This hand lever seats, ejects and locks the right side of a plug-in card.

From the pivot axis, x outward, y rearward, z from the mid-height of the bracket's tongue:

- Pivot: a 4 mm pin through a bracket tongue 11.2 mm thick.
- Shut stop: a shoulder on the tongue at y = 4, x = -7.9 to -4.2.
- Open stop, at 55°: the bracket's face at y = 13.1.
- Chassis flange: 3 mm thick, inner edge at x = 11.5, rear face at y = -4 when seated. Move the card 6 mm or more each way against 150 N.
- House a 10.6 mm high pawl on a 3 mm pin at (1.5, -17), its 3.4 mm spring pushing outward at y = -22, and a thumb button on a 2 mm pin at (5, -29).
- Ports begin at x = -8.7, above z = -4.75; pass beneath them.
- Hand force 50 N at most; pulls of 100 N when locked.
- 4,000 a year.

One piece must be handle, jaw and housing, so it is a zinc die casting, nickel-plated, with 0.6° of draft.

The head is 17 mm high. A side core leaves an 11.6 mm pocket for tongue, pawl and button, and a spigot for the spring. The inner wall ends at y = 4 and meets the shoulder. A flat on the jaw's back meets the bracket at 55°.

The jaw's rear finger bears 13.6 mm from the pivot. The arm reaches x = -77, so a hand at 72 mm needs 150 × 13.6 / 72 = 28 N at the end of the stroke. The swing moves the card about 9 mm. The pocket splits the finger into two plates, about 2.5 mm thick and 5 mm deep, stressed below 35 MPa.

The arm is 6 mm thick and tops out at z = -7, under the ports. It is cored 3 mm deep from below. A 100 N pull bends its root to about 55 MPa.

The holes are reamed to 3.96, 2.97 and 1.98 mm to grip the pins.

The part in FreeCAD (millimetres):

```python
"""Right lever. The origin is on the pivot axis, 13 mm below the mid-height of the bracket's tongue."""

import math

import FreeCAD as App
import Part
from FreeCAD import Vector

DRAFT = 0.6
PIVOT, SWING = (205, -13), 55
PIVOT_HOLE, PAWL_HOLE, BUTTON_HOLE = 3.96, 2.97, 1.98  # reamed in the lever to grip the pins
MID = 13
HEAD_H = 17
POCKET_H = 11.6
HEAD_Z, ARM_T, ARM_REACH, ARM_FRONT, ARM_BEND = MID - HEAD_H / 2, 6, 77, -49, 16
HEAD_IN, HEAD_OUT, HEAD_BLEND, POCKET_IN, POCKET_FRONT = -6.3, 11, 1.3, -4.5, -37.3
HEAD_WINDOWS, HEAD_STOP, HEAD_REAR = [(-18.8, -9.8), (-5, -2)], 4, 6.3
BUTTON_AT = (5, -29)
PAWL_AT = (1.5, -17)
PAWL_SEAT = (0.8, -22)
PAWL_PAD, PAWL_DEPTH = 0.6, 15.3  # the pawl's pin ends in a pad under the head's roof, which stays whole over the drill's point
SKIRT_Y = 0.1


def block(x, y, z):
    """A box between two values on each axis."""
    return Part.makeBox(x[1] - x[0], y[1] - y[0], z[1] - z[0], Vector(x[0], y[0], z[0]))


def bore(at, d, depth):
    return Part.makeCylinder(d / 2, depth, Vector(*at, 0))


def inset(outline, distance):
    """The outline moved inwards."""
    return Part.Face(outline).makeOffset2D(-distance).Wires[0]


def prism(outline, z, height, taper=0):
    """A plan shape extruded from the level z, narrowing with the taper."""
    base = outline.translated(Vector(0, 0, z))
    if not taper:
        return Part.Face(base).extrude(Vector(0, 0, height))
    end = inset(outline, abs(height) * math.tan(math.radians(taper)))
    return Part.makeLoft([base, end.translated(Vector(0, 0, z + height))], True, True)


def rounded(outline, r, corner):
    """The outline with a radius on each vertex that the test picks."""
    plate = Part.Face(outline).extrude(Vector(0, 0, 1))
    edges = [e for e in plate.Edges if e.BoundBox.ZLength > 0.5 and corner(e.CenterOfMass)]
    plate = plate.makeFillet(r, edges)
    return min(plate.Faces, key=lambda f: f.CenterOfMass.z).OuterWire


def level_edges(shape, z):
    """The edges that lie at the level z."""
    return [e for e in shape.Edges if all(abs(v.Z - z) < 0.01 for v in e.Vertexes)]


def tangent_arc(start, heading, end):
    """An arc that leaves the start along a unit vector."""
    chord = end - start
    side = heading + chord * (1 / chord.Length)
    return Part.Arc(start, start + side * (chord.Length / side.dot(side)), end).toShape()


def head_outline():
    """The jaw takes a chassis flange 3 thick; a flat on its back meets the bracket's face when the lever is open."""
    corner = HEAD_REAR - HEAD_STOP
    c, s = math.cos(math.radians(SWING)), math.sin(math.radians(SWING))
    y = SKIRT_Y - PIVOT[1]
    back = [Vector(x * c + y * s, y * c - x * s, 0) for x in (3.5, 7.5)]
    front = Vector(HEAD_IN, -45, 0)
    stop = Vector(HEAD_IN, HEAD_STOP, 0)
    rear = [Vector(HEAD_IN + corner, HEAD_REAR, 0), Vector(5, HEAD_REAR, 0)]
    jaw = [
        *back,
        Vector(15.6, -2, 0),
        Vector(13.6, -4, 0),
        Vector(10.2, -0.6, 0),
        Vector(6.4, -8.7, 0),
        Vector(HEAD_OUT, -11.8, 0),
        Vector(HEAD_OUT, -29, 0),
    ]
    plan = Part.Wire(
        [
            Part.makeLine(front, stop),
            tangent_arc(stop, Vector(0, 1, 0), rear[0]),
            Part.makeLine(*rear),
            tangent_arc(rear[1], Vector(1, 0, 0), back[0]),
            *Part.makePolygon(jaw).Edges,
            Part.Arc(jaw[-1], Vector(4.5, -39.8, 0), front).toShape(),
        ]
    )
    plan = rounded(plan, 2.5, lambda v: v.y < -44.9)
    return rounded(plan, 0.7, lambda v: -12 < v.y < 0 and v.x > 6)


def arm_outline():
    tip, root = 4.2, (HEAD_IN + 0.4, -37)
    points = [
        Vector(-ARM_REACH, ARM_FRONT, 0),
        Vector(HEAD_OUT - 0.4, ARM_FRONT, 0),
        Vector(HEAD_OUT - 0.4, -31.5, 0),
        Vector(root[0], -31.5, 0),
        Vector(*root, 0),
        Vector(-ARM_REACH, ARM_FRONT + 2 * tip, 0),
    ]
    plan = Part.makePolygon(points + points[:1])
    plan = rounded(plan, ARM_BEND, lambda v: v.x > 10 and v.y < -48)
    plan = rounded(plan, tip - 0.3, lambda v: v.x < 0.01 - ARM_REACH)
    plan = rounded(plan, 3, lambda v: math.dist((v.x, v.y), root) < 0.01)
    return rounded(plan, 1, lambda v: v.y > -31.6)


def head_pocket(reach):
    """What the side core leaves: the pocket, the opening behind the inner wall, and the two windows."""
    spread = (reach - POCKET_IN) * math.tan(math.radians(DRAFT))
    sections = []
    for x, grow in ((POCKET_IN, 0), (reach, spread)):
        front, rear = POCKET_FRONT - grow, 12 + grow
        low, high = MID - POCKET_H / 2 - grow, MID + POCKET_H / 2 + grow
        corners = [Vector(x, front, low), Vector(x, rear, low), Vector(x, rear, high), Vector(x, front, high)]
        sections.append(Part.makePolygon(corners + corners[:1]))
    core = Part.makeLoft(sections, True, True)
    core = core.fuse(block((HEAD_IN - 1, POCKET_IN), (HEAD_STOP, 12), (MID - POCKET_H / 2, MID + POCKET_H / 2)))
    for window in HEAD_WINDOWS:
        core = core.fuse(block((HEAD_IN - 1, POCKET_IN), window, (MID - 5.2, MID + 5.2)))
    spigot = Part.makeCylinder(2.3 / 2, 1.5, Vector(POCKET_IN, PAWL_SEAT[1], MID), Vector(1, 0, 0))  # the spring's spigot
    pad = block(
        (POCKET_IN, PAWL_AT[0] + 3),
        (PAWL_AT[1] - 3, PAWL_AT[1] + 3),
        (MID + POCKET_H / 2 - PAWL_PAD, HEAD_Z + HEAD_H),
    )
    return core.cut(spigot).cut(pad)


def head_blend():
    """The fillet at the head's foot, where it stands on the arm."""
    foot = prism(head_outline(), ARM_T - 1, 3).common(block((-20, 20), (-68, -32), (ARM_T - 1, ARM_T + 2)))
    blend = foot.fuse(block((-15, 15), (-52, -28), (ARM_T - 1, ARM_T))).removeSplitter()
    edges = [
        e
        for e in level_edges(blend, ARM_T)
        if abs(e.CenterOfMass.x) < 14 and -51 < e.CenterOfMass.y < -29
    ]
    blend = blend.makeFillet(HEAD_BLEND, edges)
    return blend.common(prism(inset(arm_outline(), 0.7), ARM_T - 1, 1 + HEAD_BLEND - 0.2, 2))


def lever_casting():
    plan = arm_outline()
    arm = prism(plan, HEAD_Z, ARM_T - HEAD_Z, DRAFT).fuse(prism(plan, HEAD_Z, -HEAD_Z, DRAFT))
    arm = arm.makeFillet(0.6, level_edges(arm, 0) + level_edges(arm, ARM_T))
    head = prism(head_outline(), HEAD_Z, HEAD_H, DRAFT)
    head = head.makeChamfer(0.3, level_edges(head, HEAD_Z + HEAD_H))
    return (
        arm.fuse(head)
        .fuse(head_blend())
        .cut(prism(inset(plan, 2), 0, 3, 3))  # cored out from below
        .cut(head_pocket(20))
    )


result = (
    lever_casting()
    .cut(bore((0, 0), PIVOT_HOLE, 30))
    .cut(Part.makeCone(PIVOT_HOLE / 2, PIVOT_HOLE / 2 + 0.5, 0.5, Vector(0, 0, HEAD_Z + HEAD_H - 0.5)))
    .cut(bore(BUTTON_AT, BUTTON_HOLE, 30))
    .cut(bore(PAWL_AT, PAWL_HOLE, HEAD_Z + PAWL_DEPTH))
    .removeSplitter()
)
Part.show(result)
```
